Four posts hang from a turntable and guide a sprung axle up and down. Please design one; we need 120 a year.

Datum: the post's seat, milled 3 deep into the turntable's underside, measuring down.
- Above it: a 32 H7 recess, 6 deep, its mouth chamfered by 1, and an M20 bolt that reaches 23 below the datum.
- Round the post: a coil spring, 63 inside.
- The axle's yoke is 88.9 thick, its top at 170 when empty. It rises 25 to a rubber ring (57 x 38 x 12) that sits on the post, and falls 10 to a 60 mm end washer with an M16 bolt.
- The yoke slides on bronze bushes of 40.0 bore. The lowest seal lip gets down to 258.7. Four posts share position errors of 0.2.

Braking puts 3.2 kN on each post, acting at the floor, up to 391 below the datum. Gritty surroundings; grease is supplied.

Travel fixes the lengths. The rubber ring must be met after 25 mm, so its shoulder lies at 170 - 25 - 12 = 133. The end is at 170 + 88.9 + 10 = 268.9, where the washer stops the yoke.

Above the shoulder the post is 57.15 across, which leaves 2.9 mm to the spring. Below it the slide is 39.8: 0.2 of play lets four posts run together. The weakest section is the 39.2 mm undercut at the shoulder. There 3.2 kN over 258 mm gives 826 N m, or 140 MPa, which suits 42CrMo4.

The post is turned from bar. The slide is induction-hardened against grit, then ground in one holding with the 5 mm long spigot that centres it. The last 10 mm taper by 5 mm in radius, so the posts find their bushes; the taper starts at 258.9, just past the seal lip. Threads 32 deep take the M20 above and the M16 below.

The model, in FreeCAD:

```python
"""Guide post. Hangs from z = 0; its shoulder carries the bump buffer."""

import math
import FreeCAD as App
import Part
from FreeCAD import Vector

PITCH = {3: 0.5, 4: 0.7, 5: 0.8, 6: 1, 8: 1.25, 10: 1.5, 12: 1.75, 16: 2, 20: 2.5, 24: 3}
LEAD_IN = 1
POST_D = 57.15
SLIDE_D = 40
SPIGOT = 32
SPIGOT_L = 5
REBOUND = 10
BUMP = 25
POST_PLAY, SPIGOT_PLAY, NOSE_IN, NOSE_L = 0.2, 0.02, 5, 10  # four posts share their pitch errors; their tapered noses find the bushes
BUFFER_T = 12
RELIEF, RELIEF_W, RELIEF_RAMP, RELIEF_R = 0.3, 2.5, 1.1, 0.8  # undercut DIN 509 E at ground shoulders
SPRING_FITTED = 170
YOKE = (95.25, 320, 88.9)
POST_L = SPRING_FITTED + YOKE[2] + REBOUND
POST_SHOULDER = SPRING_FITTED - BUMP - BUFFER_T
END_THREAD_L = 32


def tapped(part, points, d, depth):
    """Blind threads into a face, drilled two pitches deeper."""
    tools = []
    for p in points:
        tools.append(Part.makeCylinder(d / 2, depth, p, Vector(0, 0, -1)))
        tools.append(Part.makeCylinder(round(d - PITCH[d], 1) / 2, depth + 2 * PITCH[d], p, Vector(0, 0, -1)))
    return part.cut(tools[0].multiFuse(tools[1:]))


def rims(part, radii, heights):
    """The circular edges about z with one of these radii at one of these heights."""
    near = lambda value, wanted: any(abs(value - w) < 0.001 for w in wanted)
    return [e for e in part.Edges if isinstance(e.Curve, Part.Circle) and near(e.Curve.Radius, radii) and near(e.Curve.Center.z, heights)]


def end_thread(part, z, d=16):
    return tapped(part, [Vector(0, 0, z)], d, END_THREAD_L)


def ground_end(d, length, nose=(LEAD_IN, LEAD_IN)):
    """A shaft's end that stands on a shoulder, with its undercut, lead-in and thread."""
    r = d / 2
    neck = Vector(r - RELIEF, 0, RELIEF_R)
    foot = Vector(r - RELIEF + RELIEF_R, 0, 0)
    a = RELIEF_R * math.sqrt(0.5)
    middle = Vector(r - RELIEF + RELIEF_R - a, 0, RELIEF_R - a)
    outline = Part.makePolygon([neck, Vector(r - RELIEF, 0, RELIEF_W - RELIEF_RAMP), Vector(r, 0, RELIEF_W),
                                Vector(r, 0, length - nose[1]), Vector(r - nose[0], 0, length), Vector(0, 0, length),
                                Vector(0, 0, 0), foot])
    profile = Part.Wire(outline.Edges + [Part.Arc(foot, middle, neck).toShape()])
    end = Part.Face(profile).revolve(Vector(0, 0, 0), Vector(0, 0, 1), 360)
    return end_thread(end, length)


spigot_r = (SPIGOT - SPIGOT_PLAY) / 2
post = Part.makeCylinder(POST_D / 2, POST_SHOULDER, Vector(0, 0, -POST_SHOULDER))
post = post.fuse(Part.makeCylinder(spigot_r, SPIGOT_L)).removeSplitter()
post = post.makeChamfer(LEAD_IN, rims(post, [spigot_r], [SPIGOT_L]))
post = post.makeFillet(RELIEF_R, rims(post, [spigot_r], [0]))

slide = ground_end(SLIDE_D - POST_PLAY, POST_L - POST_SHOULDER, (NOSE_IN, NOSE_L))
slide = slide.rotated(Vector(0, 0, 0), Vector(1, 0, 0), 180).translated(Vector(0, 0, -POST_SHOULDER))
post = post.fuse(slide).removeSplitter()
post = end_thread(post, SPIGOT_L, 20)

result = post.removeSplitter()
Part.show(result)
```
